- Joins a spindle's mounting plate to its rear cap and encloses the drive. Datum: plate face and axis; cap face at 135 mm; 0° horizontal, 90° up.
- Plate: six M4 threads on 114 mm from 0°; 4 mm dowel at 330° on 131 mm, standing out 5 mm. Its air channel ends at 165°, 69 mm from the axis, and must open outside but not inside.
- Bearing cartridge: 105.94 mm flange, 22 mm long, from the datum.
- Cap: 121.9 mm spigot, 7 mm long, with an O-ring; M4 screws on 131 mm at 30°, 90°, 150°, 210° and 330°; dowel at 270°.
- A belt begins at 129 mm; its tension is checked from 300°. The opening's cover has M3 holes at 274° and 326°, at 111 mm.
- Mounting-bolt heads outside reach in to 77 mm radius.
- Belt pull on the cap: 190 N. Dry air.
- Protective earth: bare pilots and threads bond the barrel to cap and plate.
- 150 a year.

This is a round shell with fits at both ends, so it is turned from 6061-T6 tube, then milled, drilled and anodised. Both bores, the foot's screw ledge and all threads are masked and stay bare, since anodising insulates and the barrel is earthed through them.

The outside is 140 mm and the bore 122 mm. The 9 mm wall leaves 2.5 mm on each side of the cap's M4 threads. A shallow chamfer at the rear leads the O-ring in.

At the front a foot closes in to 106 mm over 22 mm, matching the cartridge flange. Its ledge is 8 mm wide and takes 7 mm screw heads from inside. The air notch is 12 mm wide and 18 mm long. Flange and foot both run 4 mm past it, which keeps it shut off from the interior.

The belt window is 46 × 30 mm and ends at 126 mm, 2 mm ahead of the cap's spigot. The belt starts 3 mm farther back, so it is reached at a slant; a window over the belt would cut into the spigot's seat.

The model, in build123d:

```python
"""Barrel."""

import math
from build123d import *

LEAD_IN, EDGE = 0.5, 0.3
SEAL_LEAD_L, SEAL_LEAD_RISE = 1.5, 0.6  # the flatter chamfer of a bore that an O-ring enters
PITCH = {3: 0.5, 4: 0.7, 5: 0.8, 12: 1.5, 14: 2, 40: 1.5}
CLEARANCE = {3: 3.4, 4: 4.5, 5: 5.5, 10: 11}
DRILL_POINT = 140
DOWEL_SET = 7
DOWEL_PRESS_D, DOWEL_SLIP_D, DOWEL_SLIP_DEPTH, DOWEL_DRILL, REAMER_ROOM = 3.97, 4.1, 6.5, 3.8, 1
PLATE_T = 24
FLANGE_D = 106
FLANGE_T = 22
BARREL_D, BARREL_L, NOTCH_W, NOTCH_L, NOTCH_ANGLE = 140, 135, 12, 18, 165
BARREL_BORE, FOOT_T, FOOT_PCD, BARREL_SCREWS, BARREL_TAP = 122, FLANGE_T, 114, 6, 12  # foot and flange shut the notch off from the inside
RIM_PCD, RIM_ANGLE, FOOT_DOWEL_ANGLE = 131, 270, 330  # the cap's screws, with a dowel in place of the lowest
WINDOW_ANGLE, X_WINDOW, WINDOW_W, WINDOW_L, WINDOW_CORNER = 300, 135, 46, 30, 8  # to see, guide and pluck the belt
COVER_SCREW_ARC = 52
UP = (Align.CENTER, Align.CENTER, Align.MIN)
DOWN = (Align.CENTER, Align.CENTER, Align.MAX)
FLIP = Rot(180, 0, 0)


def polar(radius, angle):
    return radius * math.cos(math.radians(angle)), radius * math.sin(math.radians(angle))


def bolt_circle(pcd, count, start=0):
    return [polar(pcd / 2, start + 360 * k / count) for k in range(count)]


def chamfered(outside, inside):
    """Both outlines of a turned piece, front to rear, as (diameter, z) with their chamfers worked in."""
    ring, points = outside + inside[::-1], []
    for k, (d, z, *size) in enumerate(ring):
        ways = [Vector((ring[n][0] - d) / 2, ring[n][1] - z).normalized() for n in (k - 1, (k + 1) % len(ring))]
        points.append([(d + 2 * size[0] * way.X, z + size[0] * way.Y) for way in ways] if size else [(d, z)])
    return sum(points[:len(outside)], []), sum(points[len(outside):], [])[::-1]


def half_section(outside, inside):
    outer, inner = chamfered(outside, inside)
    with BuildSketch(Plane.XZ) as section:
        Polygon(*[(d / 2, z) for d, z in inner + outer[::-1]][::-1], align=None)
    return section.sketch


def drilled(d, depth):
    """A blind hole down from z = 0, with the drill's point."""
    with BuildPart() as hole:
        revolve(half_section([(0, -depth - d / 2 / math.tan(math.radians(DRILL_POINT / 2))), (d, -depth), (d, 0)], [(0, 0)]))
    return hole.part


def tap_drill_depth(size, depth):
    return depth + 3 * PITCH[size]


def tapped(size, depth):
    """A blind tapped hole down from z = 0, drilled three pitches deeper than its thread."""
    with BuildPart() as hole:
        add(drilled(size - PITCH[size], tap_drill_depth(size, depth)))
        Cylinder(size / 2, depth, align=DOWN)
    return hole.part


def reamed(d, depth):
    """A blind dowel hole down from z = 0, with room under the reamer."""
    with BuildPart() as hole:
        add(drilled(DOWEL_DRILL, depth + REAMER_ROOM))
        Cylinder(d / 2, depth, align=DOWN)
    return hole.part


def underside(places, z=0):
    return [Pos(*place, z) * FLIP for place in places]


def topside(places, z):
    return [Pos(*place, z) for place in places]


def radial(angle, radius, z):
    """A place whose z points outward."""
    return Pos(*polar(radius, angle), z) * Rot(0, 0, angle) * Rot(0, 90, 0)


FOOT_HOLES = bolt_circle(FOOT_PCD, BARREL_SCREWS)
RIM_DOWEL, *RIM_HOLES = bolt_circle(RIM_PCD, BARREL_SCREWS, RIM_ANGLE)
COVER_SCREW_ANGLES = [WINDOW_ANGLE + side * COVER_SCREW_ARC / 2 for side in (-1, 1)]
FOOT_DOWEL = polar(RIM_PCD / 2, FOOT_DOWEL_ANGLE)
DOWEL_DEPTH = DOWEL_SET + 0.5
BARREL_OUTSIDE = [(BARREL_D, 0, EDGE), (BARREL_D, BARREL_L, EDGE)]
BARREL_INSIDE = [(FLANGE_D, 0, LEAD_IN), (FLANGE_D, FOOT_T, EDGE), (BARREL_BORE, FOOT_T),
                 (BARREL_BORE, BARREL_L - SEAL_LEAD_L), (BARREL_BORE + 2 * SEAL_LEAD_RISE, BARREL_L)]

with BuildPart() as barrel:
    revolve(half_section(BARREL_OUTSIDE, BARREL_INSIDE))
    with Locations(*FOOT_HOLES):
        Cylinder(CLEARANCE[4] / 2, FOOT_T, align=UP, mode=Mode.SUBTRACT)
    with Locations(underside([FOOT_DOWEL])):
        add(reamed(DOWEL_SLIP_D, DOWEL_SLIP_DEPTH), mode=Mode.SUBTRACT)
    with Locations(topside(RIM_HOLES, BARREL_L)):
        add(tapped(4, BARREL_TAP), mode=Mode.SUBTRACT)
    with Locations(topside([RIM_DOWEL], BARREL_L)):
        add(reamed(DOWEL_PRESS_D, DOWEL_DEPTH), mode=Mode.SUBTRACT)
    with BuildSketch(Plane.YZ.rotated((0, 0, NOTCH_ANGLE))):  # vent notch
        SlotOverall(2 * NOTCH_L, NOTCH_W, rotation=90)
    extrude(amount=BARREL_D, mode=Mode.SUBTRACT)
    with BuildSketch(Plane.YZ.rotated((0, 0, WINDOW_ANGLE))):  # belt window
        with Locations((0, X_WINDOW - PLATE_T)):
            RectangleRounded(WINDOW_W, WINDOW_L, WINDOW_CORNER)
    extrude(amount=BARREL_D, mode=Mode.SUBTRACT)
    with Locations([radial(angle, 0, X_WINDOW - PLATE_T) for angle in COVER_SCREW_ANGLES]):
        Cylinder(3 / 2, BARREL_D, align=UP, mode=Mode.SUBTRACT)

result = barrel.part
```
